The turning cover of an indoor camera scanner keeps fingers out, roofs a coil of 2.5 mm video cable, and holds two removable stops that the installer sets in steps of 10° or finer. From the pan axis and the rim's underside, it is clamped between a 38 mm spindle flange at z = 4.5, with a 34 mm boss through it, and a 1.2 mm bracket at z = 6.5, which has a 3.3 mm locating hole at x = 24, a cable-clip screw at (20.9, 20.9) and a slot for the cable's 5 mm plug, 22.3 mm out at 101°. The cable lies on a fixed tray at z = −4.5, out to radius 41; a 110 mm drum ends at z = −8, and a reversing paddle reaches z = −1.2 at radii of 49.8 to 51.8. Each stop has a finger 1.3 mm wide and a barb for a ridge at radius 46.8, and may push with 31 N; 20,000 caps a year.

Setting the stops in small steps suggests a toothed rim: 72 teeth give 5° steps. At 3.1 mm wide they leave slots of about 1.5 mm for the 1.3 mm fingers. The teeth hang 5 mm and leave 3 mm to the drum. One slot is closed to mark mid-travel.

A rounded ridge, 3.4 mm wide and 1.2 mm high, gives the barbs a hold anywhere round the rim. A fixed lug inside the teeth strikes the paddle if the stops are missing, so the motor can never wind the cable up.

I injection mould it in flame-retardant ABS with a 2 mm wall, all underside features in the core. The wall round the 34.2 mm bore fills the gap between flange and bracket, and a 3 mm peg fixes the angle. Twelve ribs end 4.5 mm above the tray, less than two cable diameters, so turns cannot ride over each other; those near the cable's exit are cut short. A collar round the plug's slot lines the bracket's sheet-metal edge.

The part in CadQuery (millimetres):

```python
"""Cap."""

from math import cos, hypot, radians, sin, tan
import cadquery as cq

DRAFT = 0.7  # on ribs, bosses and bores
SLOPE = tan(radians(DRAFT))
LEAD_IN = 0.4
RIB = 1.3
RIB_FILLET = 0.5
PILOT = 2.3
BOSS_D = 6.4
CAP_R = 55
CAP_WALL = 2
CAP_H = 6.5
CAP_EDGE = 0.8
DOME_TOP_R, DOME_FOOT_R, DOME_ARC = 31, 44.4, 42
RING_R, RING_W, RING_H = 46.8, 3.4, 1.2
TEETH, TOOTH_W, TOOTH_H, TOOTH_T, TOOTH_R, TOOTH_TAPER, TOOTH_ROUND = 72, 3.1, 5, 2.6, 53.3, 2.5, 0.7
TOOTH_PITCH = 360 / TEETH
MARK_ANGLE, MARK_T = 180 - TOOTH_PITCH / 2, 1.3  # one closed slot marks mid-travel
STRIKE_R, LUG_W = 47.2, 2.5  # the fixed reversing lug and the stops' fingers reach in to here
CAP_RIBS, CAP_RIB_T = 12, 1.2  # they are the lid of the video lead's coil
PEG_X, PEG_D = 24, 3  # clocks the bracket
FINGER_H = 3.4
SHEET = 1.2
FLANGE_D = 38
SPINDLE_BOSS_D = 34
SLOT_W, COLLAR_T = 5.6, 1  # the plug's slot; its collar lines the bracket's slot
CAP_SLOT = (22.3, 101, 13)
COIL_R = 23
CABLE_CLIP_ANGLE = 45
CABLE_CLIP_REACH = 6.5


def turned(point, angle):
    a = radians(angle)
    return (point[0] * cos(a) - point[1] * sin(a), point[0] * sin(a) + point[1] * cos(a))


CABLE_CLIP_SCREW = turned((COIL_R + CABLE_CLIP_REACH, 0), CABLE_CLIP_ANGLE)


def boss(places, z, diameter, height):
    """Drafted round bosses from level z, upward or (negative height) downward."""
    return cq.Workplane("XY", origin=(0, 0, z)).pushPoints(places).circle(diameter / 2).extrude(height, taper=DRAFT)


def pilot_hole(place, z, diameter, depth):
    """A drafted screw hole with a lead-in at level z, going down; it has its size half way."""
    flare = depth * SLOPE / 2
    bore = cq.Solid.makeCone(diameter / 2 - flare, diameter / 2 + flare, depth, cq.Vector(*place, z - depth))
    lead_in = cq.Solid.makeCone(diameter / 2, diameter / 2 + LEAD_IN, LEAD_IN, cq.Vector(*place, z - LEAD_IN))
    return cq.Workplane(obj=bore).union(cq.Workplane(obj=lead_in))


def ribs(count, start, inner, outer, z, height, width=RIB):
    """Drafted radial ribs from level z, upward or (negative height) downward."""
    return (
        cq.Workplane("XY", origin=(0, 0, z))
        .polarArray((inner + outer) / 2, start, 360, count)
        .rect(outer - inner, width)
        .extrude(height, taper=DRAFT)
    )


def lead_slot(place, z, grow=0):
    """A slot for the video lead at level z, lying along its way round the axis."""
    radius, angle, length = place
    return (
        cq.Workplane("XY", origin=(0, 0, z))
        .center(*turned((radius, 0), angle))
        .slot2D(length + 2 * grow, SLOT_W + 2 * grow, angle + 90)
    )


def dome(drop=0):
    """The cap's dome from its flat top to its foot, drop below the outer face."""
    return (DOME_TOP_R - drop / 5, CAP_H - drop), (DOME_FOOT_R - drop / 4, CAP_WALL - drop)


hole_r = (SPINDLE_BOSS_D + 0.2) / 2
under, lean = CAP_H - CAP_WALL, TOOTH_H * tan(radians(TOOTH_TAPER))


def rib_root(edge):
    """Whether an edge is where a rib meets the underside of the flat top or of the dome."""
    c = edge.Center()
    on_flat = abs(c.z - under) < 0.01
    on_dome = 0.1 < c.z < under and DOME_TOP_R < hypot(c.x, c.y) < DOME_FOOT_R
    return edge.geomType() != "CIRCLE" and (on_flat or on_dome)


cap = (
    cq.Workplane("XZ")
    .moveTo(*dome(CAP_WALL)[0])
    .lineTo(hole_r + LEAD_IN, under)
    .lineTo(hole_r, under + LEAD_IN)
    .lineTo(hole_r, CAP_H)
    .lineTo(*dome()[0])
    .radiusArc(dome()[1], DOME_ARC)
    .lineTo(RING_R - RING_W / 2, CAP_WALL)
    .threePointArc((RING_R, CAP_WALL + RING_H), (RING_R + RING_W / 2, CAP_WALL))
    .lineTo(CAP_R - 2 * CAP_WALL * SLOPE, CAP_WALL)
    .lineTo(CAP_R, 0)
    .lineTo(*dome(CAP_WALL)[1])
    .radiusArc(dome(CAP_WALL)[0], CAP_WALL - DOME_ARC)
    .close()
    .revolve(360, (0, 0, 0), (0, 1, 0))
)
cap = (
    cap.edges("%CIRCLE")
    .filter(lambda e: e.radius() > RING_R + RING_W and e.Center().z > CAP_WALL / 2)
    .fillet(CAP_EDGE)
)
cap = cap.union(ribs(1, MARK_ANGLE, TOOTH_R - TOOTH_T / 2, TOOTH_R - TOOTH_T / 2 + MARK_T, 0, 0.6 - TOOTH_H, TOOTH_W))
cap = cap.union(ribs(1, 0, STRIKE_R, TOOTH_R, 0, -FINGER_H, LUG_W))

inside = (
    cq.Workplane("XZ")
    .polyline([(0, 0), (DOME_FOOT_R, 0), dome(CAP_WALL / 2)[1], dome(CAP_WALL / 2)[0], (0, CAP_H - CAP_WALL / 2)])
    .close()
    .revolve(360, (0, 0, 0), (0, 1, 0))
)
for angle in range(0, 360, 360 // CAP_RIBS):
    over_ramp = -20 < angle - CAP_SLOT[1] < 50
    inner = COIL_R + SLOT_W * 0.7 if over_ramp else FLANGE_D / 2 + 1
    spoke = ribs(1, angle, inner, DOME_FOOT_R, under + 0.5, -under - 0.5, CAP_RIB_T)
    cap = cap.union(spoke.intersect(inside))
cap = cap.edges().filter(rib_root).fillet(RIB_FILLET)

cap = cap.union(boss([(PEG_X, 0)], CAP_H, PEG_D, SHEET))
cap = cap.union(lead_slot(CAP_SLOT, CAP_H, COLLAR_T).extrude(SHEET, taper=DRAFT))
cap = cap.cut(lead_slot(CAP_SLOT, CAP_H + SHEET).extrude(-CAP_WALL - SHEET, taper=-DRAFT))
cap = cap.union(boss([CABLE_CLIP_SCREW], under + 0.5, BOSS_D - 0.6, -under - 0.5))
cap = cap.cut(pilot_hole(CABLE_CLIP_SCREW, CAP_H, PILOT, CAP_H))

tooth_side = (  # the root is rounded on its inner side
    cq.Workplane("XZ", origin=(0, TOOTH_W, 0))
    .polyline([(TOOTH_T / 2, CAP_WALL / 2), (TOOTH_T / 2, 0), (TOOTH_T / 2 - lean, -TOOTH_H), (lean - TOOTH_T / 2, -TOOTH_H),
               (-TOOTH_T / 2, 0), (-TOOTH_T, 0), (-TOOTH_T, CAP_WALL / 2)])
    .close()
    .extrude(2 * TOOTH_W)
    .edges(cq.selectors.NearestToPointSelector((-TOOTH_T / 2, 0, 0)))
    .fillet(RIB_FILLET)
)
tooth_front = (
    cq.Workplane("YZ", origin=(-2 * TOOTH_T, 0, 0))
    .polyline([(TOOTH_W / 2, CAP_WALL / 2), (TOOTH_W / 2, 0), (TOOTH_W / 2 - lean, -TOOTH_H),
               (lean - TOOTH_W / 2, -TOOTH_H), (-TOOTH_W / 2, 0), (-TOOTH_W / 2, CAP_WALL / 2)])
    .close()
    .extrude(4 * TOOTH_T)
    .edges("|X and <Z")
    .fillet(TOOTH_ROUND)
)
tooth = tooth_side.intersect(tooth_front).val()
teeth = cq.Workplane("XY").polarArray(TOOTH_R, 0, 360, TEETH).eachpoint(lambda loc: tooth.moved(loc))
cap = cap.union(teeth)

result = cap
```
